This is the shin body of a four-bar prosthetic knee, and it also houses the air cylinder. Measured from the cylinder's axis and the knee's lowest point, the front pivot lies 16 mm forward at height 188.5, in needle cups 14 mm across and 10 long, between two side links that stand 44 mm apart, with a 0.5 mm shim at each. The rear pivot lies 16 mm behind at 189, in cups 12 across and 8 long, with a swinging link and washers 20.8 mm wide between them. A 40 mm liner stands from 78.2 to 142 under a plug whose rim ends at 147; a clamped sleeve enters below it. Two M4 set screws at 120, 56 degrees to either side of the back, hold the liner by a groove. A 14 mm piston rod rises through the plug, and its forked end sinks into the frame as the knee bends. A 45 mm clamp ring sits from 42 to 55, its M6 screw 21.5 mm behind the axis at 48.5. An M12 × 0.75 valve cartridge seats 28 mm behind at 145, and joins the liner's air ducts, 80.5 to 113.3 and 126.7 to 140.5. A squat, with 1 kN between hip and ankle, puts 6.5 kN on each rear cup, pulls each front cup upward with 6.1 kN, and bends the shin by 290 N m at height 148.5, with its front in tension. Sweat and rain reach it; 1,000 are needed a year.

A thousand a year pays for a press mould, so the frame is pressed in glass-fibre bakelite, with a barrel core from below and a slot core from above, then bored and milled. The barrel is 48 mm across, which leaves a 4 mm wall round the 40 mm bore, but only 28 − 6.75 − 20 = 1.25 mm from 145 to 147, between the bore and the recess for the valve's head. Two ears flank the 21 mm slot. In a squat each rear seat bears 6.5 kN / (12 × 8 mm) = 68 MPa, and each front one, pulled upward, 6.1 kN / (14 × 10 mm) = 44 MPa; both must be proved by test.

A rib on the back carries the valve. The lower port is drilled through it from behind, and the upper one is a crescent cut from inside. The bore is 41 mm up to 68.5, and the ports open into 40.8 mm recesses with 20 degree ramps, so O-rings pass them uncut. The spigot's wall is 2 mm and slit; with 0.05 mm of play at each fit it hardly has to bend. A 4 mm hole drains the well above the plug. It goes through the side of the barrel, 90 degrees from the front, where bending hardly pulls: in a squat its edge bears about 3 × 290,000 N mm × 2 mm / 195,000 mm⁴ = 9 MPa. At the same height a squat pulls the front wall with 290,000 N mm × 24 mm / 195,000 mm⁴ = 36 MPa, and would pull the edge of a hole there with about three times that, 107 MPa, where common bakelite bears about 50. Nor is the hole's place all: just below 147 the front wall is only 4 mm and the valve's recess cuts the rib, so the barrel's ring, taken alone, bears 290,000 N mm × 24 mm / 135,000 mm⁴ = 52 MPa with no hole in it. So the bakelite is a glass-fibre grade that bears at least 100 MPa in tension, 1.9 times as much. Its fibres add about 124 cm³ × 0.4 g/cm³ = 50 g and wear the tools, so the mould is hardened and the cutters are carbide. The sum leaves out what the shoulder's sharp corner adds, so the squat test must cover the front wall too.

The part in CadQuery (millimetres):

```python
"""Frame, in glass-fibre bakelite that bears at least 100 MPa in tension."""

import math
import cadquery as cq

B = cq.Vector(16, 188.5)  # side links and frame
C = cq.Vector(-16, 189)  # frame and rear link
BEARING_SEAT_D, FRONT_BEARING_SEAT_D = 11.97, 13.97
BOSS_D = 19
CHEEK_X, BOSS_X, SLOT_X = 21, 21.4, 10.5  # half widths of the ears, of the front pivot's thrust faces and of the slot
DRAFT = 1
STOCK = 0.5  # on moulded and cast faces that are machined
LEAD = 0.4
SMALL_LEAD = 0.3
SEAL_LEAD = 20  # degrees, of every step that a seal is pushed over
CLEARANCE_M6 = 6.6
FOOT_Z, BEAD_Z, SPIGOT_D, BARREL_R, RIB_Y = 42, 55, 45, 24, -36.5
EAR_R, EDGE_R = 12, 3
NOSE_X, NOSE_R, BROW, BROW_R = 21.2, 14, cq.Vector(23.5, 196), 7.2  # the nose round pivot B
FRAME_ROWS = [  # height, back, half width and corner radius of the back, hollowness of the flank, half width, front, front radius
    (BEAD_Z, -26.3, 6, 6, 0.025, 25.8, 25.8, 25.8),
    (57.5, -26.8, 6, 6, 0.025, 26.3, 26.3, 26.3),
    (60, -26.1, 6, 6, 0.025, 25.5, 25.5, 25.5),
    (63, -25, 6, 6, 0.025, 24.3, 24.3, 24.3),
    (67, -25, 6, 6, 0.025, 24, 24, 24),
    (75, -26.6, 6.5, 6.5, 0.035, 24, 24, 24),
    (90, -31, 7.5, 7.5, 0.06, 24, 24, 24),
    (103, -35.5, 8.3, 8.3, 0.1, 24, 24, 24),
    (110, RIB_Y, 8.5, 8.5, 0.12, 24, 24, 24),
    (141, RIB_Y, 8.5, 8.5, 0.12, 24, 24, 24),
    (145, -36, 8.9, 7.6, 0.11, 24, 24, 24),
    (148, -32.6, 9.5, 4.8, 0.08, 24, 24, 24),
    (152, -29.6, 10.3, 3.4, 0.05, 24, 24, 24),
    (157, -28.2, 12, 3, 0.02, 24, 24, 24),
    (165, -28, 15.6, 3, 0.004, 24.2, 24, 24),
    (173, -28, 18.7, 3, 0.001, 24.7, 24, 24),
    (178, -28, 20.2, 3, 0.001, 23, 23, 23),
    (184, -28, CHEEK_X, 3, 0.001, CHEEK_X, 21, 21),
    (C.y, -28, CHEEK_X, 3, 0.001, CHEEK_X, 17, 15),
    (192, -27.6, CHEEK_X, 3, 0.001, CHEEK_X, 8, 9),
    (194.5, -26.7, CHEEK_X, 3, 0.001, CHEEK_X, -1.5, 5),
    (197, -24.9, CHEEK_X, 3, 0.001, CHEEK_X, -6.6, 3.5),
]
SLOT_Z, SLOT_FRONT, SLOT_R = 179.7, 24.5, 4.2
BORE_D, SHOULDER_Z = 40, 147
MOUTH_D, MOUTH_Z = 41, 68.5  # up to here the bore is wider than its O-rings, which pass notch and slit untouched
CAVITY = [(34, SHOULDER_Z - STOCK), (33, 166), (19.2, 173), (19, SLOT_Z + STOCK)]  # the well in which the rod's fork moves
DRAIN_D, DRAIN_Z = 4, SHOULDER_Z + 1.5  # through the side wall, at the floor of the well: a squat pulls the front wall
VALVE_Y, VALVE_Z, SCOOP_D, SCOOP_BLEND = -28, 145, 13.5, 2
VALVE_BORE_D, VALVE_DEPTH, VALVE_MOUTH_D, VALVE_MOUTH_L, VALVE_CORE_L = 10.6, 37, 12.2, 2.6, 21
VALVE_ENTRY_D, VALVE_ENTRY_R = 12.7, 1  # a cone, wider than the valve's O-ring and rounded into its seat, leads the ring in
CARTRIDGE_D = 12
CARTRIDGE_PITCH = 0.75
CARTRIDGE_TAP_L = 12.5
LOWER_PORT_Z = 111.5
LOWER_PORT_D, PLUG_SEAT_D, PLUG_SEAT_L = 2.5, 3.1, 1.8  # a 3 mm ball, bonded in, shuts the outer end of the port
UPPER_PORT_Z, UPPER_PORT_W, UPPER_PORT_D, UPPER_PORT_Y = 129.5, 3, 25, -11  # a crescent cut from inside
SIDE_SCREW_Z = 120
SIDE_SCREW_ANGLE = 56
RECESS_D, RECESSES = 40.8, [(LOWER_PORT_Z, 3), (SIDE_SCREW_Z, 4), (UPPER_PORT_Z, UPPER_PORT_W)]  # O-rings pass the ports' edges untouched
FRAME_SLIT, FRAME_SLIT_Z = 2, 67
CLAMP_Y, CLAMP_Z = -21.5, 48.5
NOTCH_Y = CLAMP_Y + CLEARANCE_M6 / 2  # the clamp screw lies in a notch of both spigot and sleeve: slackened, it still keeps the sleeve in
SLIP = 0.05  # play of spigots and bonded seats


def polar(r, angle):
    return cq.Vector(r * math.cos(math.radians(angle)), r * math.sin(math.radians(angle)))


def heading(v):
    return math.degrees(math.atan2(v.y, v.x))


def tan(angle):
    return math.tan(math.radians(angle))


def seal_lead(wide, narrow):
    """The length of the cone that leads a seal from one diameter into the other."""
    return (wide - narrow) / 2 / tan(SEAL_LEAD)


def turn(*corners):
    """A round piece through corners (diameter, height)."""
    return cq.Workplane("XZ").polyline([(d / 2, z) for d, z in corners]).close().revolve()


def bore(origin, normal, *steps, lead=0.0, tip=180):
    """A hole into the plane mouth, in steps of (diameter, depth), with a lead-in and a drill's point of the angle tip."""
    first, depth = steps[0][0], 0
    corners = [(0, 0), (first + 2 * lead, 0), (first, -lead)] if lead else [(0, 0), (first, 0)]
    for k, (d, end) in enumerate(steps):
        if k:
            corners.append((d, -depth))
        corners.append((d, -end))
        depth = end
    corners.append((0, -depth - steps[-1][0] / 2 * tan(90 - tip / 2)))
    mouth = cq.Plane(origin=origin, normal=normal)
    return turn(*corners).val().moved(cq.Location(mouth))


def belt(*discs):
    """The outline that wraps discs (centre, radius), listed anticlockwise; a negative radius makes a hollow."""
    normals = [heading(q - p) - math.degrees(math.acos((r - s) / (q - p).Length)) for (p, r), (q, s) in zip(discs, discs[1:] + discs[:1])]
    edges = []
    for k, (centre, r) in enumerate(discs):
        before, after, (onward, s) = normals[k - 1], normals[k], discs[(k + 1) % len(discs)]
        sweep = (after - before) % 360 - 360 * (r < 0)
        if r:
            edges.append(cq.Edge.makeThreePointArc(*(centre + polar(r, before + sweep * t) for t in (0, 0.5, 1))))
        edges.append(cq.Edge.makeLine(centre + polar(r, after), onward + polar(s, after)))
    return cq.Wire.assembleEdges(edges)


def slab(outline, half, edge, draft):
    """A side outline carried to both sides of the middle plane, with draft, and its outer edges rounded."""
    side = outline.moved(cq.Location(cq.Plane.named("YZ")))
    return (
        cq.Workplane("YZ")
        .add(side)
        .toPending()
        .extrude(half, taper=draft)
        .faces(">X")
        .edges()
        .fillet(edge)
        .mirror("YZ", union=True)
    )


def blended(rows, z):
    """The row at height z, on smooth curves that pass through the rows and never overshoot them."""
    rates = [[(v - u) / (b[0] - a[0]) for u, v in zip(a, b)] for a, b in zip(rows, rows[1:])]
    slopes = [rates[0], *([2 * p * q / (p + q) if p * q > 0 else 0 for p, q in zip(a, b)] for a, b in zip(rates, rates[1:])), rates[-1]]
    k = min(sum(row[0] <= z for row in rows), len(rows) - 1) - 1
    h = rows[k + 1][0] - rows[k][0]
    t = (z - rows[k][0]) / h
    return [(1 - t) ** 2 * ((1 + 2 * t) * a + t * h * p) + t * t * ((3 - 2 * t) * b + (t - 1) * h * q) for a, b, p, q in zip(rows[k], rows[k + 1], slopes[k], slopes[k + 1])]


def sweep_of(centre, r, start, end):
    """Points along an arc, each with the heading of its outward normal; a negative radius is hollow."""
    return [(centre + polar(r, angle), angle) for angle in (start + (end - start) * k / 40 for k in range(41))]


def faired(run, count):
    """Points for a spline along a run of arcs, closer together where it turns."""
    way = [0]
    for (p, a), (q, b) in zip(run, run[1:]):
        way.append(way[-1] + (q - p).Length + 0.06 * abs(b - a) + 1e-9)
    points = []
    for k in range(count):
        s = way[-1] * k / count
        i = sum(w <= s for w in way) - 1
        points.append(run[i][0] + (run[i + 1][0] - run[i][0]) * ((s - way[i]) / (way[i + 1] - way[i])))
    points.append(run[-1][0])
    return points, [polar((q - p).Length, angle + 90) for p, q, angle in ((*points[:2], run[0][1]), (*points[-2:], run[-1][1]))]


def frame_section(z, back, back_half, back_r, hollow, half, front, front_r, lean=1.5 * DRAFT):
    """One level of the frame: its back or rib, the flank that blends it into the barrel, and the round front."""
    corner, nose = cq.Vector(back_half - back_r, back + back_r), cq.Vector(half - front_r, front - front_r)
    crest, ridge = (cq.Vector(0, p.y + way * (r / math.cos(math.radians(lean)) + p.x * tan(lean))) for p, r, way in ((corner, back_r, -1), (nose, front_r, 1)))
    widest = cq.Vector(half, min(0, nose.y - 0.3 * (nose.y - corner.y) * min(1, max(0, -nose.y / 6))))
    if half - back_half > 0.1:
        r, span = 1 / hollow, corner.Length
        foot = heading(corner) + math.degrees(math.acos((span**2 + (half + r) ** 2 - (back_r + r) ** 2) / (2 * span * (half + r))))
        blend = polar(half + r, foot)
        top = heading(blend - corner)
        flank = sweep_of(corner, back_r, lean - 90, top) + sweep_of(blend, -r, top, foot) + sweep_of(cq.Vector(0, 0), half, foot, 0)
    else:
        flank = sweep_of(corner, back_r, lean - 90, 0)
    runs = [faired([(crest, lean - 90), *flank, (widest, 0)], 22), faired([(widest, 0), *sweep_of(nose, front_r, 0, 90 - lean), (ridge, 90 - lean)], 12)]
    right = [
        cq.Edge.makeSpline([p + cq.Vector(0, 0, z) for p in points], tangents=ways, parameters=list(range(len(points))), scale=False)
        for points, ways in runs
    ]
    return cq.Wire.assembleEdges(right + [edge.mirror("YZ") for edge in reversed(right)])


def ear_row(angle):
    """A level of the ears' round top, at that angle above their axis."""
    reach, rise = polar(EAR_R, angle).x, polar(EAR_R, angle).y
    half = CHEEK_X - EDGE_R + math.sqrt(EDGE_R**2 - max(rise - EAR_R + EDGE_R, 0) ** 2)
    r = min(EDGE_R, 0.7 * reach)
    return (C.y + rise, C.x - reach, half, r, 0, half, C.x + reach, r, DRAFT * EAR_R / reach)


def frame_skin():
    levels = [BEAD_Z, 56.2, 57.5, 59, 60.5, 62, 64, 66, 68.5, *range(72, 137, 4), 139, 141, 143, 144.5, 146, 147.5, 149, 151, 153, 155.5, 158, *range(161, 171, 3), *range(173, 192, 2), 192.3, 193.5, 194.7, 196, 197]
    sections = [frame_section(*blended(FRAME_ROWS, z)) for z in levels] + [frame_section(*ear_row(angle)) for angle in (49, 56, 63, 70, 76, 82)]
    skin = cq.Workplane(obj=cq.Solid.makeLoft(sections))
    skin = skin.union(slab(belt((B, NOSE_R), (BROW, BROW_R)), NOSE_X, 2.5, DRAFT))
    for side in (1, -1):  # thrust bosses
        x = CHEEK_X - 2
        boss = cq.Solid.makeCone(BOSS_D / 2 + 0.5, BOSS_D / 2, BOSS_X + STOCK - x, cq.Vector(side * x, B.x, B.y), cq.Vector(side, 0, 0))
        skin = skin.union(cq.Workplane(obj=boss))
    spigot = SPIGOT_D - SLIP
    return skin.union(turn((0, FOOT_Z), (spigot - 2 * LEAD, FOOT_Z), (spigot, FOOT_Z + LEAD), (spigot, BEAD_Z + 1), (0, BEAD_Z + 1)))


def scoop_blend():
    """A shallow trough down the back: its rounded lips blend the scoop's edges, and run out at the rib's crest."""
    sections, half = [], SCOOP_D / 2
    for z, lift in ((146.5, 2.3), (148, 0.7), (150, 0.1), (152, 0), (154.5, 0), (157, 0), (161, 0), (SLOT_Z + 1, 0)):
        back = blended(FRAME_ROWS, z)[1] - lift
        right = [
            (cq.Vector(SLOT_X - 0.6, -60), 0),
            (cq.Vector(SLOT_X - 0.6, back - 0.2), 0),
            (cq.Vector(half + SCOOP_BLEND - 0.25, back + SCOOP_BLEND + 0.15), -SCOOP_BLEND),
            (cq.Vector(half - 0.4, back + SCOOP_BLEND - 0.2), 0),
        ]
        left = [(cq.Vector(-p.x, p.y), r) for p, r in reversed(right)]
        sections.append(belt(*right, *left).translate(cq.Vector(0, 0, z)))
    return cq.Solid.makeLoft(sections, True)


def side_screw_way(side):
    return polar(1, side * SIDE_SCREW_ANGLE - 90)


def barrel_bore():
    """Corners (diameter, height) of the bore, from the foot up to the shoulder."""
    ramp, corners = seal_lead(RECESS_D, BORE_D), []
    for z, width in RECESSES:
        low, high = z - width / 2, z + width / 2
        corners += [(BORE_D, low - ramp), (RECESS_D, low), (RECESS_D, high), (BORE_D, high + ramp)]
    entry = MOUTH_D + 2 * SMALL_LEAD
    mouth = [(entry, FOOT_Z), (MOUTH_D, FOOT_Z + seal_lead(entry, MOUTH_D)), (MOUTH_D, MOUTH_Z), (BORE_D, MOUTH_Z + seal_lead(MOUTH_D, BORE_D))]
    return [*mouth, *corners, (BORE_D, SHOULDER_Z)]


def valve_mouth():
    """The seat of the valve's O-ring, with its lead-in."""
    return (
        turn((0, 0), (VALVE_ENTRY_D, 0), (VALVE_MOUTH_D, -seal_lead(VALVE_ENTRY_D, VALVE_MOUTH_D)), (VALVE_MOUTH_D, -VALVE_MOUTH_L), (0, -VALVE_MOUTH_L))
        .edges("%CIRCLE")
        .edges(">>Z[1]")
        .fillet(VALVE_ENTRY_R)
    )


frame = frame_skin().cut(scoop_blend())
frame = frame.cut(turn((0, FOOT_Z), *barrel_bore(), (0, SHOULDER_Z)))
frame = frame.cut(turn((0, CAVITY[0][1]), *CAVITY, (0, CAVITY[-1][1])))
frame = frame.cut(bore((BARREL_R + 1, 0, DRAIN_Z), (1, 0, 0), (DRAIN_D, 10)))

# slot for the rear link
slot = (
    cq.Workplane("XY", origin=(0, SLOT_FRONT - 35, SLOT_Z))
    .rect(2 * SLOT_X, 70)
    .extrude(30)
    .edges("|Z")
    .fillet(SLOT_R)
)
frame = frame.cut(slot)

# faces of the bosses, and bearing seats of the front and the rear pivot
for side in (1, -1):
    outward = (side, 0, 0)
    frame = frame.cut(bore((side * (BOSS_X + 1), B.x, B.y), outward, (BOSS_D + 1, 1)))
    frame = frame.cut(bore((side * BOSS_X, B.x, B.y), outward, (FRONT_BEARING_SEAT_D, BOSS_X), lead=LEAD))
    frame = frame.cut(bore((side * (CHEEK_X + 0.2), C.x, C.y), outward, (BEARING_SEAT_D, CHEEK_X + 1), lead=LEAD + 0.2))

frame = frame.cut(bore((0, VALVE_Y, SLOT_Z + 1), (0, 0, 1), (SCOOP_D, SLOT_Z + 1 - VALVE_Z)))
valve, core = (0, VALVE_Y, VALVE_Z), CARTRIDGE_D - CARTRIDGE_PITCH
frame = frame.cut(valve_mouth().translate(valve))
frame = frame.cut(bore(valve, (0, 0, 1), (CARTRIDGE_D, CARTRIDGE_TAP_L), (VALVE_BORE_D, VALVE_DEPTH), tip=118))
frame = frame.cut(bore(valve, (0, 0, 1), (core, VALVE_CORE_L), tip=2 * SEAL_LEAD))
frame = frame.cut(bore((0, RIB_Y - 1, LOWER_PORT_Z), (0, -1, 0), (PLUG_SEAT_D, PLUG_SEAT_L + 1), (LOWER_PORT_D, 22)))
frame = frame.cut(
    cq.Workplane("XY", origin=(0, UPPER_PORT_Y, UPPER_PORT_Z - UPPER_PORT_W / 2))
    .circle(UPPER_PORT_D / 2)
    .extrude(UPPER_PORT_W)
)
for side in (1, -1):
    way = side_screw_way(side)
    frame = frame.cut(bore(way * 26 + cq.Vector(0, 0, SIDE_SCREW_Z), way, (4, 8)))

# slit from the foot up to a round end, at the back
frame = frame.cut(cq.Workplane("XZ", origin=(0, 0, FRAME_SLIT_Z - 40)).slot2D(80, FRAME_SLIT, 90).extrude(40))
frame = frame.cut(
    cq.Workplane("XY", origin=(0, NOTCH_Y - 10, CLAMP_Z))
    .box(SPIGOT_D, 10, CLEARANCE_M6, centered=(True, False, True))
)

result = frame
```
